A round lamp has to lie along the inner face of a vehicle's side plate and keep its aim when it is knocked. One M5 screw through the plate holds it; take that screw's axis on the plate's face as datum.

The lamp's body is 34 mm across. Its front ring is 36 across, starts 9 mm ahead of the datum and should clear the plate by at least 3 mm. The screw may cross no more than about 7 mm between plate and lamp, or too little thread is left in the lamp.

A window in the plate starts about 8.6 mm from the datum, above and behind it; its edge is rounded by 3 mm. The plate has a 3 mm hole, 6.5 deep, 9 mm below the datum, for a dowel 12 mm long. Fresh water to 150 m; 80 pieces a year, two for each vehicle.

One screw alone lets the lamp swing, so this piece has to key it twice. A hollow of 17 mm radius fits the lamp's body, and a dowel fixes the piece to the plate.

It is 6 mm thick under the lamp's middle. The 36 mm ring then clears the plate by 5 mm, and the screw keeps its thread. Along the lamp it measures 12 mm.

It reaches 8 mm above the screw, toward the window, where its rear corner stands 1.3 mm over the edge and does no harm, and 13 mm below it, where the dowel sits. There the hollow has already risen, so about 8.6 mm of material takes a hole 6 mm deep. The hole is drilled to 2.9 mm, so the 3 mm dowel presses in and stays when the lamp is off.

I mill the saddle's profile from 12 mm acetal sheet, then drill both holes in a jig. A laser would taper so thick a cut, and burning acetal gives off formaldehyde. Acetal hardly swells in water, so the hollow keeps its fit.

The part in build123d (millimetres):

```python
"""Lamp spacer. A saddle: its hollow keys the lamp, and its dowel keys it to the side plate.

x runs down from the screw's axis, y from the plate's face toward the lamp, and z along the lamp from one end of the piece, so the screw is at z = 6.
"""

from build123d import *

def at(point, normal, across=None):
    """A place on a face, with its z along the face's normal."""
    return Plane(origin=point, x_dir=across, z_dir=normal).location


CLEAR_M5 = 5.5
LAMP_DOWEL = (3, 12)
LAMP_DOWEL_DROP = 9
LAMP_D = 34
SPACER_T, SPACER_L, SPACER_ENDS = 6, 12, (-8, 13)  # under the lamp's middle, along the lamp, and from the screw downward


def half_section(*points):
    """A turned outline, as (radius, z)."""
    return Face(Wire.make_polygon([(r, 0, z) for r, z in points]))


def drill(d, depth):
    """A blind hole with its drill point, down from each current location."""
    add(Solid.revolve(half_section((0, 1), (d / 2, 1), (d / 2, -depth), (0, -depth - 0.3 * d)), 360, Axis.Z), mode=Mode.SUBTRACT)


SPACER_SCREW, SPACER_DOWEL = (at((x, 0, SPACER_L / 2), (0, -1, 0)) for x in (0, LAMP_DOWEL_DROP))

with BuildPart() as spacer:
    with BuildSketch():
        with Locations((SPACER_ENDS[0], 0)):
            Rectangle(SPACER_ENDS[1] - SPACER_ENDS[0], SPACER_T + 4, align=Align.MIN)
        with Locations((0, SPACER_T + LAMP_D / 2)):
            Circle(LAMP_D / 2, mode=Mode.SUBTRACT)
    extrude(amount=SPACER_L)
    with Locations(SPACER_SCREW):
        Hole(CLEAR_M5 / 2)
    with Locations(SPACER_DOWEL):
        drill(LAMP_DOWEL[0] - 0.1, LAMP_DOWEL[1] / 2)

result = spacer.part
```
